- Covers a food container, carries its seal and holds four hinged flaps that hook under the container's rim.
- Datum: the container's land, z up; corner centres at x ±79.5, y ±47 mm. "Radius" is the corner radius.
- Container: mouth at radius 38.2, rim outside at 44.4.
- Seal: back 6.6 wide and 2.4 high, from radius 37.5 to 44.1; its seat is at z 5.0.
- Flap axes: z 5.0, at y ±97 (flaps 138 long) and x ±129.5 (flaps 74 long). Bores are 3.6, in knuckles 6.4 across.
- Free gaps in the flaps: 14 wide at ±25 on long ones, 20 wide in the middle of short ones. Slots 3.0 wide, at ±19.5 and ±8.5, reach 7.1 below the axis.
- Loads: each long flap pulls its axis down and inward with up to 47 N, and each short one with 36 N; 45 N from a container stacked on top, whose flat foot runs from radius 19 to 21, round a base raised by 2.
- Contents visible; -20 to 70 °C; food contact.
- Yearly need: 100,000.

Seeing the food and surviving a freezer lead to clear copolyester, injection moulded from a gate at the centre. It must be a heat-resistant grade, as common PETG softens near 70 °C. The wall is 2.5 mm, and 2.8 mm over the seal.

The seal needs an edge that stays straight between the flaps, so the groove's inner wall goes on down as a rib 12 mm deep. It also centres the lid, with 0.7 mm of play a side and a 2 mm lead-in. The dome adds stiffness, and a 1.2 mm ridge stops a stacked container from sliding.

The flaps turn on 3.4 mm bars held by lugs at the ends and in the flaps' gaps. The longest free span is 38 mm. At 47 N over 110 mm of flap bearing, it sees 0.43 x 38²/8 = 78 N mm, or 20 MPa even with free ends, against a yield near 45. The bars stand clear of the edge, so the mould needs no slides there. The skirt is cut back to 2.8 mm behind each flap. Thin fins fill the flaps' slots.

The part in CadQuery (millimetres):

```python
"""Lid, with z = 0 on the flap axes and on the floor of the seal's groove, 5 mm above the container's land."""

import cadquery as cq
from math import radians, sqrt, tan

CORNER_X, CORNER_Y = 79.5, 47
SLOPE = tan(radians(1))  # draft
WALL_R = 36.3
PIVOT_R = 50
WALL, FLANGE = 2.5, 2.8  # of lid and latches, and over the groove
EDGE = 0.4
SKIRT_R, SKIRT_H, SKIRT_BEND = 46.2, 5, 1.1
DOME_R, DOME_BEND = 36, 3
RIDGE_R, RIDGE_Z, RIDGE_W, RIDGE_H, RIDGE_BEND = 27.5, 14.6, 1.6, 1.2, 0.8
GROOVE_IN_R, GROOVE_OUT_R = 37.6, 44
RIB_W, RIB_H = 3, 12  # the groove's inner wall stiffens the edge and centres the lid in the tub's mouth
LEAD_W, LEAD_H, LEAD_BEND = 2, 3.5, 0.3  # its lead-in
PIP_D, RING_D, RING_W, RING_H = 10, 18, 2, 0.3  # gate mark
BAR_D = 3.4  # pivot bar between the lugs
END_LUG_W, GUSSET_W, LUG_D, WEB = 3, 5, 4.4, 3
FIN_W, FIN_H, FIN_TIP = 2.2, 6.3, 1.6
PLAY = 0.4  # beside each lug and fin
KNUCKLE_D = 6.4
LONG = dict(length=138, gap_w=14, gaps=(-25, 25), fins=(-19.5, 19.5))
SHORT = dict(length=74, gap_w=20, gaps=(0,), fins=(-8.5, 8.5))
SIDES = {  # latch, distance of its pivot from the middle, turn about Z
    "front": (LONG, CORNER_Y + PIVOT_R, 180),
    "back": (LONG, CORNER_Y + PIVOT_R, 0),
    "right": (SHORT, CORNER_X + PIVOT_R, -90),
    "left": (SHORT, CORNER_X + PIVOT_R, 90),
}


def plan(radius, z=0):
    """The outline in plan that has this corner radius."""
    x, y = CORNER_X + radius, CORNER_Y + radius
    return (
        cq.Workplane("XY", origin=(0, 0, z))
        .moveTo(0, y)
        .lineTo(CORNER_X, y)
        .tangentArcPoint((x, CORNER_Y), relative=False)
        .lineTo(x, -CORNER_Y)
        .tangentArcPoint((CORNER_X, -y), relative=False)
        .lineTo(-CORNER_X, -y)
        .tangentArcPoint((-x, -CORNER_Y), relative=False)
        .lineTo(-x, CORNER_Y)
        .tangentArcPoint((-CORNER_X, y), relative=False)
        .close()
    )


def rounded(line, *corners):
    """Carries a line on from the first corner to the last, each given as (across, height, fillet)."""
    for before, (x, y, fillet), after in zip(corners, corners[1:], corners[2:]):
        if fillet:
            corner = cq.Vector(x, y)
            back = (cq.Vector(*before[:2]) - corner).normalized()
            onward = (cq.Vector(*after[:2]) - corner).normalized()
            reach = fillet / tan(back.getAngle(onward) / 2)
            start = (corner + back * reach).toTuple()[:2]
            end = (corner + onward * reach).toTuple()[:2]
            line = line.lineTo(*start).tangentArcPoint(end, relative=False)
        else:
            line = line.lineTo(x, y)
    return line.lineTo(*corners[-1][:2])


def arc_middle(start, end, tangent):
    """The middle of the arc from start to end that leaves start along tangent."""
    chord = cq.Vector(*end) - cq.Vector(*start)
    along, leave = chord.normalized(), cq.Vector(*tangent).normalized()
    middle = cq.Vector(*start) + (along + leave) * (chord.Length / (2 * (1 + along.dot(leave))))
    return middle.toTuple()[:2]


def lug_outline(x, root, radius, web):
    """A round lug on a web that reaches back to the root."""
    neck = -sqrt(radius**2 - (web / 2) ** 2)
    return (
        cq.Workplane("YZ", origin=(x, 0, 0))
        .moveTo(root, -web / 2)
        .lineTo(neck, -web / 2)
        .threePointArc((radius, 0), (neck, web / 2))
        .lineTo(root, web / 2)
        .close()
    )


def make_hinge(length, gap_w, gaps, fins):
    """The lid's half of one hinge: a bar on lugs that stand out from the skirt."""
    root = SKIRT_R - SKIRT_BEND - EDGE - PIVOT_R
    end = length / 2 + PLAY
    # end lugs with their gussets
    gusset = (
        cq.Workplane("XY", origin=(end + END_LUG_W, 0, 0))
        .polyline([(0, root), (GUSSET_W, root), (0, 0)])
        .close()
        .extrude(FLANGE)
    )
    hinge = (
        lug_outline(end, root, FLANGE, 2 * FLANGE)
        .extrude(END_LUG_W)
        .union(gusset)
        .mirror("YZ", union=True)
    )
    hinge = hinge.union(cq.Workplane("YZ").circle(BAR_D / 2).extrude(end, both=True))
    for x in gaps:  # middle lugs, on webs that the raised flap clears
        hinge = hinge.union(lug_outline(x, root, LUG_D / 2, WEB).extrude(gap_w / 2 - PLAY, both=True))
    knuckle, top, tip = (KNUCKLE_D / 2, 0), (0, LUG_D / 2), (FIN_TIP, -FIN_H)
    for x in fins:
        fin = (
            cq.Workplane("YZ", origin=(x, 0, 0))
            .moveTo(*knuckle)
            .threePointArc(arc_middle(knuckle, top, (-0.3, 1)), top)
        )
        fin = rounded(fin, (*top, 0), (-BAR_D / 2, 0, 0), (0, -FIN_H, EDGE), (*tip, 0))
        fin = fin.threePointArc(arc_middle(knuckle, tip, (0, -1)), knuckle).close()
        hinge = hinge.union(fin.extrude(FIN_W / 2, both=True))
    return hinge


top_r, top_z = RIDGE_R - 3 * RIDGE_W, RIDGE_Z - RIDGE_H
lead_z = LEAD_H - RIB_H
section = rounded(
    cq.Workplane("YZ", origin=(0, CORNER_Y, 0)).moveTo(top_r, top_z - WALL),
    (top_r, top_z - WALL, 0),
    (RIDGE_R - EDGE, top_z - WALL, RIDGE_BEND),
    (GROOVE_IN_R - RIB_W, EDGE, DOME_BEND),
    (GROOVE_IN_R - RIB_W + RIB_H * SLOPE, -RIB_H, LEAD_BEND),
    (GROOVE_IN_R + lead_z * SLOPE - LEAD_W, -RIB_H, LEAD_BEND),
    (GROOVE_IN_R + lead_z * SLOPE, lead_z, DOME_BEND),
    (GROOVE_IN_R, 0, EDGE),
    (GROOVE_OUT_R, 0, EDGE),
    (GROOVE_OUT_R + SKIRT_H * SLOPE, -SKIRT_H, EDGE),
    (SKIRT_R - SKIRT_H * SLOPE, -SKIRT_H, EDGE),
    (SKIRT_R, 0, 0),
    (SKIRT_R - FLANGE * SLOPE, FLANGE, SKIRT_BEND),
    (DOME_R, FLANGE, DOME_BEND),
    (RIDGE_R, RIDGE_Z, RIDGE_BEND),
    (RIDGE_R - RIDGE_W, RIDGE_Z, RIDGE_BEND),
    (RIDGE_R - RIDGE_W - RIDGE_H / 2, top_z, RIDGE_BEND),
    (top_r, top_z, 0),
).close()
lid = section.sweep(plan(WALL_R), transition="transformed")
lid = lid.union(plan(top_r, top_z - WALL).extrude(WALL))

# gate pip and the ring round it
ring_in, ring_out = (RING_D - RING_W) / 2, (RING_D + RING_W) / 2
ring_slope = RING_H / tan(radians(30))
gate_mark = (
    cq.Workplane("XZ", origin=(0, 0, top_z))
    .moveTo(0, RIDGE_H)
    .threePointArc(arc_middle((0, RIDGE_H), (PIP_D / 2, 0), (1, 0)), (PIP_D / 2, 0))
    .lineTo(0, 0)
    .close()
    .polyline([(ring_in, 0), (ring_out, 0), (ring_out - ring_slope, RING_H), (ring_in + ring_slope, RING_H)])
    .close()
    .revolve(360, (0, 0, 0), (0, 1, 0))
)
lid = lid.union(gate_mark)

for latch, distance, turn in SIDES.values():
    half = latch["length"] / 2 + END_LUG_W + GUSSET_W
    relief = (  # the skirt is relieved behind each latch
        cq.Workplane("XZ")
        .polyline([
            (-half - SKIRT_H, -FLANGE - SKIRT_H),
            (half + SKIRT_H, -FLANGE - SKIRT_H),
            (half, -FLANGE),
            (-half, -FLANGE),
        ])
        .close()
        .extrude(PIVOT_R - GROOVE_OUT_R + WALL)
    )
    hinge = make_hinge(**latch)
    lid = lid.cut(relief.translate((0, distance, 0)).rotate((0, 0, 0), (0, 0, 1), turn))
    lid = lid.union(hinge.translate((0, distance, 0)).rotate((0, 0, 0), (0, 0, 1), turn))

result = lid
```
